A disconnector must never close onto an earth, nor be earthed while closed. A plate on one turning post and a segment on the earthing shaft shall bar each other. Design the post's plate.

Datum: the post's axis and the underside of its 130 mm square crank plate, with the switch closed; x points to the earthing shaft, y to the left of x seen from above.
- Opening turns the post 90° clockwise.
- Four M12 bolts pass through the crank plate at x, y = ±49.5.
- Below it: a Ø79 cap, its top 5 mm down, and a stop arm at x 45 to 65, y −26 to −16.
- The shaft runs along y at x = 180, 67 mm down. Its segment is 95 mm in radius and occupies y 62 to 68. Stowed, its top corner is at x = 105, 8 mm down; earthing lifts it.
- A forced handle lifts that corner with 600 N, or turns the post with 42.5 N·m.
- It is fitted from the side, with the post standing.
- Rain; 300 a year.

One flat plate can do both jobs: its face bars the segment from rising, and its edge bars the post from turning back. It is laser-cut from 6 mm S355 and galvanised.

Bolted under the crank plate, it leaves 2 mm above the stowed segment, which can therefore rise only about 1.5°. The 158 mm radius keeps the plate over the segment until the post is within 2° of open. Then a straight edge, 59 mm from the axis, lies 3 mm beside the segment and lets it pass. Once up, the segment blocks that edge: 42.5/0.147 = 290 N.

The 600 N pushes the plate up against the crank plate. Near the edge it acts 43 mm beyond that support. Taken by a strip only 43 mm wide, that is 25,800/258 = 100 MPa. It also prises the plate down inside the crank plate's rim: the nearest bolt, 15.5 mm in from the rim, takes 25,800/15.5 = 1,660 N, which is little for an M12.

Three of the four bolts hold it. The inside is open, with 2 mm round the cap and a notch round the stop arm, so it slides in from the side.

The model, in build123d:

```python
"""Interlock sector. Under the post's crank plate, whose underside lies at z = 6 here: it covers the segment until the post is fully open."""

from math import cos, radians, sin
from build123d import *

CLEAR = {4: 4.5, 5: 5.5, 6: 6.6, 8: 9, 10: 11, 12: 14, 16: 18}  # clearance holes
CRANK_SIDE = 130
DUST_CAP_D = 79
STOP_ARM = (20, 10, 53)
STOP_ARM_GAP = 16
POST_CIRCLE = 140
SECTOR_R, SECTOR_T, SECTOR_CORNER, SECTOR_HEEL, SECTOR_NOTCH = 158, 6, 36, -63, (70, 22, 3)  # notch round the stop arm: reach, width, corner
SECTOR_BOLTS, SECTOR_SHOULDER = (3, 1, 0), 80  # which of the post's bolts hold it
SEGMENT_Y = 62
SEGMENT_GAPS = (3, 2)


def polar(r, angle, centre=(0, 0)):
    return (centre[0] + r * cos(radians(angle)), centre[1] + r * sin(radians(angle)))


POST_BOLTS = [polar(POST_CIRCLE / 2, 45 + 90 * k) for k in range(4)]

inner, side, toe, (reach, width, corner) = SECTOR_CORNER, CRANK_SIDE / 2, SEGMENT_GAPS[0] - SEGMENT_Y, SECTOR_NOTCH
with BuildPart() as p:
    with BuildSketch():
        Polygon((inner, SECTOR_HEEL), (2 * SECTOR_R, SECTOR_HEEL), (toe, 2 * SECTOR_R), (toe, SECTOR_SHOULDER), (-side, side), (-side, inner), (inner, inner), align=None)
        Circle(SECTOR_R, mode=Mode.INTERSECT)
        Circle(DUST_CAP_D / 2 + SEGMENT_GAPS[1], mode=Mode.SUBTRACT)
        with Locations((0, -STOP_ARM_GAP - STOP_ARM[1] / 2)):
            RectangleRounded(reach, width, corner, align=(Align.MIN, Align.CENTER), mode=Mode.SUBTRACT)
    extrude(amount=SECTOR_T)
    with Locations(*[POST_BOLTS[k] for k in SECTOR_BOLTS]):
        Hole(CLEAR[12] / 2)

result = p.part
```
